Needed: the driving gear for a toy quadcopter's rotor, 800,000 a year. It sits on a small motor that is pushed up into the frame. Datum: the motor's end face, z toward the shaft's tip, in mm.

- Motor shaft 1.0 across, ending at z 4.0, with a straight knurl 1.07 over its crests from z 1.6 to 3.6. A boss on the motor reaches z 0.5.
- Mating acetal gear: 34 teeth, module 0.3, 20°, profile shift -0.3, thinned for backlash. Axis 6.75 away, teeth from z 1.7 to 3.4 at rest; in flight the lift raises them by its end play of 0.2.
- The pinion passes through a 4.6 mm hole and enters the gear's teeth endways, without a view of them.
- Torque 0.9 mN m, up to 38,600 rpm.

With 34 teeth opposite and 6.75 mm between axes, 11 teeth remain. So few teeth need a profile shift of +0.3, which thickens their roots. The tip circle becomes 4.08 mm, and still passes the 4.6 mm hole.

Tooth load is 0.9 / 1.65 = 0.55 N. I mould the pinion in PA6, which takes a press fit without cracking easily and runs against acetal with little wear.

It is 2.8 mm long, from z 1.2 to 4.0, and reaches past the gear's face by at least 0.4 mm at each end, even when the lift has raised the gear by its end play. The upper ends of the teeth are bevelled by 0.5 mm, so a slight turn of the rotor lets them drop into mesh. The bevel starts at z 3.5, and the raised gear reaches z 3.6: over that last 0.1 mm the pinion's tips are up to 0.1 mm short, and the rest of the gear's face meets full teeth.

The bore is 0.98 mm: 0.02 mm tight on the plain shaft, which centres it, and 0.09 mm on the knurl, which drives it. About 0.8 mm of plastic is left under the tooth roots.

The part in OpenSCAD (millimetres):

```openscad
// Pinion, drawn at its height in the aircraft: the motor's end face, z 0 in the brief, lies at z 26.2 here.

$fn = 96;

MODULE = 0.3;
PINION_TEETH = 11;
PRESSURE_ANGLE = 20;
SHIFT = 0.3;
DEDENDUM = 1.4;  // in modules. The contact ratio is 1.47, and 1.16 with the centres 0.1 too far apart
TOOTH_LEAD_IN = 0.5;
PINION_Z = 27.4;
PINION_W = 2.8;
MOTOR_SHAFT_D = 1.0;
PINION_GRIP = 0.02;

ARC_STEPS = 8;
eps = 0.01;

function polar(r, angle) = r * [cos(angle), sin(angle)];

// Centre of the circle through three points.
function arc_centre(a, b, c) =
    let (u = b - a, v = c - a, d = 2 * (u.x * v.y - u.y * v.x))
    a + [v.y * (u * u) - u.y * (v * v), u.x * (v * v) - v.x * (u * u)] / d;

// Points of the arc of less than half a turn from a through b to c, without c itself.
function arc(a, b, c) =
    let (
        m = arc_centre(a, b, c),
        p = a - m,
        q = c - m,
        start = atan2(p.y, p.x),
        sweep = atan2(p.x * q.y - p.y * q.x, p * q)
    )
    [for (i = [0 : ARC_STEPS - 1]) m + polar(norm(p), start + sweep * i / ARC_STEPS)];

function involute(a) = tan(a) - a * PI / 180;

// Outline of an involute spur gear with a tooth at the angle turn.
module teeth(count, shift, backlash, turn) {
    pitch = MODULE * count / 2;
    base = pitch * cos(PRESSURE_ANGLE);
    tip = pitch + MODULE * (1 + shift);
    root = pitch - MODULE * (DEDENDUM - shift);
    thick = MODULE * (PI / 2 + 2 * shift * tan(PRESSURE_ANGLE)) - backlash;
    step = 360 / count;
    mid = (base + tip) / 2;

    // Half the angle that a tooth spans at radius r.
    function half(r) =
        (thick / (2 * pitch) + involute(PRESSURE_ANGLE) - involute(acos(min(base / r, 1)))) * 180 / PI;

    polygon([
        for (k = [0 : count - 1])
            let (at = turn + k * step)
            each concat(
                [polar(root, at - half(base))],
                arc(polar(base, at - half(base)), polar(mid, at - half(mid)), polar(tip, at - half(tip))),
                arc(polar(tip, at - half(tip)), polar(tip, at), polar(tip, at + half(tip))),
                arc(polar(tip, at + half(tip)), polar(mid, at + half(mid)), polar(base, at + half(base))),
                [polar(base, at + half(base))],
                arc(polar(root, at + half(base)), polar(root, at + step / 2), polar(root, at + step - half(base)))
            )
    ]);
}

module pinion() {
    bore = (MOTOR_SHAFT_D - PINION_GRIP) / 2;
    top = PINION_Z + PINION_W;
    tip = MODULE * (PINION_TEETH / 2 + 1 + SHIFT);

    difference() {
        translate([0, 0, PINION_Z])
            linear_extrude(PINION_W)
                teeth(PINION_TEETH, SHIFT, 0, 180);

        // Lead-in on the teeth
        rotate_extrude()
            polygon([
                [tip - TOOTH_LEAD_IN - eps, top + eps],
                [tip + TOOTH_LEAD_IN, top - 2 * TOOTH_LEAD_IN],
                [tip + TOOTH_LEAD_IN, top + eps]
            ]);

        // Bore, widened at its lower end
        rotate_extrude()
            polygon([
                [0, PINION_Z - eps],
                [bore + 0.1 + eps / 2, PINION_Z - eps],
                [bore, PINION_Z + 0.2],
                [bore, top + eps],
                [0, top + eps]
            ]);
    }
}

pinion();
```
